Two wheels a year are wanted to drive the rubber tracks of a palm-sized robot, each from a servo's round horn.

Datum: the track's middle plane, outward positive, in mm.
- Track: its inside rests at radius 17.5, and 12 pitches go round the wheel. Two rows of lugs, staggered by half a pitch, lie either side of a 2 wide channel on the datum and reach 5.8 each way. Lugs are 3.1 high, 4.5 wide at the foot and 1.8 at the tip. The track's outer edge is at +7.3.
- Horn: 21 in diameter, 1.5 thick, outer face at +1.5, with eight 1.2 holes at radius 8.
- The horn's M2 screw has a head 4 in diameter, standing 0.8 above the horn. A driver with a 3 mm blade must reach it with the wheel fitted.
- Servo body begins at −7.5. Its boss reaches up to 8.7 from the axis and ends at −3.3.
- Torque 0.05 N·m lasting, 0.15 at stall; 90 rpm; 10 N radial pull.

Stall torque has to cross from the horn to the wheel without relying on glue alone. Four 0.9 mm pegs enter every second horn hole. They share 0.15 / 0.008 = 19 N, or about 7 MPa each in shear. A recess 21.3 mm wide and 1.5 mm deep centres the horn.

I have the wheel sintered in PA12. The powder supports both staggered rows of 12 teeth, and two wheels can't pay for a mould. The teeth are 3.8 mm wide and leave about 5.3 mm at the rim for the 4.5 mm lugs. A 1.2 mm disc between the rows runs in the track's channel with 0.4 mm on each side and keeps the band on.

The 3.4 mm bore passes the driver but not the screw's head, which has its own pocket behind it. Undoing the screw therefore pushes wheel and horn off the servo together. A narrow slit runs outward from the bore. The hub ends at +6.2, inside the track's edge.

CAD program (FreeCAD, mm):

```python
"""Drive sprocket."""

import math

import FreeCAD as App
import Part
from FreeCAD import Vector

MESH_ANGLE = 22  # of the outer row's lugs, past the bottom of a sprocket
SPROCKET_R = 17.5
SPROCKET_TEETH = 12
TOOTH_W = 3.8
TOOTH_OUT, TOOTH_IN, TOOTH_ROUND = 4.6, -3.6, 2
PRONG_R, PRONG_BORE_R, PRONG_END = 15.3, 12.5, -6.5
DISC_T = 1.2
RIM_R, DISH_R, RIM_FACE, RIM_BACK = 13.6, 11.5, 6.5, -2
WEB_OUT, WEB_IN = 3.5, 1.5
HUB_D, HUB_FACE = 7, 6.2
DISH_BLEND, HUB_BLEND, RIM_ROUND = 1.5, 0.8, 0.5
DRIVER_BORE = 3.4  # for the 3 mm blade of a PH0 driver; the horn screw stays captive behind it, and draws wheel and horn off as it is undone
SLIT_W, SLIT_L, SLIT_ANGLE = 0.9, 6.8, 56
LEAD_IN, EDGE_BREAK = 0.3, 0.15
HORN_D = 21
HORN_T = 1.5
HORN_PLAY = 0.3
HORN_HOLES = 8
HORN_HOLE_R = 8
HORN_PEG_D = 0.9
ORIGIN, AXIS = Vector(0, 0, 0), Vector(0, 0, 1)


def revolved(*corners):
    """Solid of revolution about Z; each corner is (radius, z) or (radius, z, rounding)."""
    points = [Vector(corner[0], 0, corner[1]) for corner in corners]
    arcs, ends = [], []
    for i, corner in enumerate(corners):
        point = points[i]
        if len(corner) == 2:
            arcs.append(None)
            ends.append((point, point))
            continue
        rounding = corner[2]
        back = (points[i - 1] - point).normalize()
        ahead = (points[(i + 1) % len(points)] - point).normalize()
        half = back.getAngle(ahead) / 2
        reach = rounding / math.tan(half)
        start, end = point + back * reach, point + ahead * reach
        middle = point + (back + ahead).normalize() * (rounding / math.sin(half) - rounding)
        arcs.append(Part.Arc(start, middle, end).toShape())
        ends.append((start, end))
    edges = []
    for i, arc in enumerate(arcs):
        if arc:
            edges.append(arc)
        edges.append(Part.makeLine(ends[i][1], ends[(i + 1) % len(ends)][0]))
    return Part.Face(Part.Wire(edges)).revolve(ORIGIN, AXIS, 360)


def sprocket_body():
    """Dished web, rim, guide disc and two staggered rows of round-shouldered teeth."""
    root, disc = DISH_R + 0.5, DISC_T / 2
    outer = [(root, 0), (SPROCKET_R, 0), (SPROCKET_R, TOOTH_OUT, TOOTH_ROUND), (root, TOOTH_OUT)]
    inner = [(root, 0), (root, RIM_BACK), (PRONG_BORE_R, PRONG_END), (PRONG_R, PRONG_END), (PRONG_R, TOOTH_IN),
             (SPROCKET_R, TOOTH_IN, TOOTH_ROUND), (SPROCKET_R, 0)]
    length = 2 * (SPROCKET_R - RIM_R)
    # On the -x side, clear of the seam of the revolved ring
    block = Part.makeBox(length, TOOTH_W, RIM_FACE - PRONG_END, Vector(-(RIM_R + 1) - length / 2, -TOOTH_W / 2, PRONG_END))
    teeth = []
    for profile, stagger in ((outer, 0.5), (inner, 0)):
        tooth = revolved(*profile).common(block).Solids[0]
        for i in range(SPROCKET_TEETH):
            angle = MESH_ANGLE + 90 + (i + stagger) * 360 / SPROCKET_TEETH
            teeth.append(tooth.rotated(ORIGIN, AXIS, angle))
    section = revolved((0, WEB_IN), (DISH_R, WEB_IN), (DISH_R, RIM_BACK), (RIM_R, RIM_BACK), (RIM_R, -disc), (SPROCKET_R, -disc), (SPROCKET_R, disc), (RIM_R, disc),
                       (RIM_R, RIM_FACE, RIM_ROUND), (DISH_R, RIM_FACE, RIM_ROUND), (DISH_R - LEAD_IN, WEB_OUT, DISH_BLEND), (0, WEB_OUT))
    return section.multiFuse(teeth).removeSplitter()


body, seat_r, hub_r = sprocket_body(), (HORN_D + HORN_PLAY) / 2, HUB_D / 2

# Seat that centres the glued horn, and pegs that drive through every second one of its holes
seat = revolved((seat_r, WEB_IN), (seat_r, WEB_IN - HORN_T), (DISH_R, WEB_IN - HORN_T - 1), (RIM_R - 1, WEB_IN - HORN_T - 1), (RIM_R - 1, WEB_IN))
peg = Part.makeCylinder(HORN_PEG_D / 2, HORN_T, Vector(HORN_HOLE_R, 0, WEB_IN - HORN_T))
pegs = [peg.rotated(ORIGIN, AXIS, i * 360 / (HORN_HOLES // 2)) for i in range(HORN_HOLES // 2)]

# The hub's seam lies in the slit
hub = revolved((0, WEB_IN), (HUB_D, WEB_IN), (HUB_D, WEB_OUT), (hub_r, WEB_OUT, HUB_BLEND), (hub_r - EDGE_BREAK, HUB_FACE, RIM_ROUND), (0, HUB_FACE))
hub = hub.rotated(ORIGIN, AXIS, SLIT_ANGLE)
sprocket = body.multiFuse([seat, hub] + pegs).removeSplitter()

bore = Part.makeCylinder(DRIVER_BORE / 2, HUB_FACE, Vector(0, 0, WEB_IN))
slit = Part.makeBox(SLIT_L, SLIT_W, HUB_FACE, Vector(0, -SLIT_W / 2, WEB_IN))
# Room for the head of the horn screw
head = Part.makeCylinder(2.4, 1.2, Vector(0, 0, WEB_IN))
opening = bore.multiFuse([slit, head]).removeSplitter().rotated(ORIGIN, AXIS, SLIT_ANGLE)

result = sprocket.cut(opening).removeSplitter()
Part.show(result)
```
